This piece guides one end of a delivery robot's sprung axle. The datum is the middle of the top face of the axle block that hangs under it. That block is 50 mm long and 30 wide, with 6.6 mm holes 16 mm to each side of the middle.

Two upright 12 mm rods stand 52 mm to each side. Use two LM12UU ball bushes on each rod, 21 mm outside, 30 long, rated 410 N. The axle drops 18 mm, then the piece must land on rubber rings round the rods, whose tops lie 20 mm below the datum at ride height. A 20 mm coil spring round each rod presses on top with 44 N.

Sideways pushes put 15 N m on each rod's pair of bushes. A brake housing begins 18 mm outboard of the rods. We need 2,000 a year.

The spacing of the bushes sets the height. Two that touch have centres 30 mm apart and would carry 15 / 0.030 = 500 N, above their rating. With 17 mm between them it is 15 / 0.047 = 320 N. Two bushes, that gap and a 3 mm floor make 80 mm.

I saw the block from aluminium flat bar; it is 136 mm long and 30 wide. That leaves 4.5 mm of wall beside each 21 mm bore and 3 mm to the brake. Both bores are made in one set-up, because they must be parallel for the slider to run freely. They are open at the top, so the bushes drop in and a washer under the spring keeps them there.

A slot 2 mm deep underneath squares the axle block. It also puts the underside where the rubber rings stop it. Two M6 threads take the block's screws.

CAD program (build123d, mm):

```python
"""Slider. Each bore holds two ball bushes and their spacer, under the spring's washer; the slot underneath squares the axle block. z = 0 is the underside, 2 mm below the brief's datum."""

from build123d import *

FAR = 400  # beyond everything, for cutting bodies
SIDES = (-1, 1)  # left, right
UP = (Align.CENTER, Align.CENTER, Align.MIN)
BALL_BUSH_D = 21  # outer diameter
THREAD_DEEP = 20
GUIDE_X = 52
GUIDE_D = 12
SLIDER_L = 136
SLIDER_W = 30
SLIDER_H = 80
SLIDER_FLOOR = 3
SEAT_L = 50
SEAT_SCREW_X = 16
SEAT_KEY = 2


def level(z):
    return Plane.XY.offset(z)


def pin(start, way, length, d):
    return Solid.make_cylinder(d / 2, length, Plane(start, z_dir=way))


def drill(d, points, plane=Plane.XY, depth=FAR):
    """Bodies of holes: through, or so deep under the plane."""
    start = plane if depth < FAR else plane.offset(FAR / 2)
    return [pin(start.from_local_coords(p), -plane.z_dir, depth, d) for p in points]


def pair(x):
    return [(s * x, 0) for s in SIDES]


with BuildPart() as slider:
    Box(SLIDER_L, SLIDER_W, SLIDER_H, align=UP)
    add(drill(BALL_BUSH_D, pair(GUIDE_X), level(SLIDER_H), SLIDER_H - SLIDER_FLOOR), mode=Mode.SUBTRACT)  # H7
    chamfer(slider.edges().filter_by(GeomType.CIRCLE).group_by(Axis.Z)[-1], 0.4)
    Box(SEAT_L + 0.1, SLIDER_W, SEAT_KEY, align=UP, mode=Mode.SUBTRACT)
    add(drill(GUIDE_D + 1, pair(GUIDE_X)) + [pin(p, (0, 0, 1), THREAD_DEEP, 6) for p in pair(SEAT_SCREW_X)], mode=Mode.SUBTRACT)

result = slider.part
```
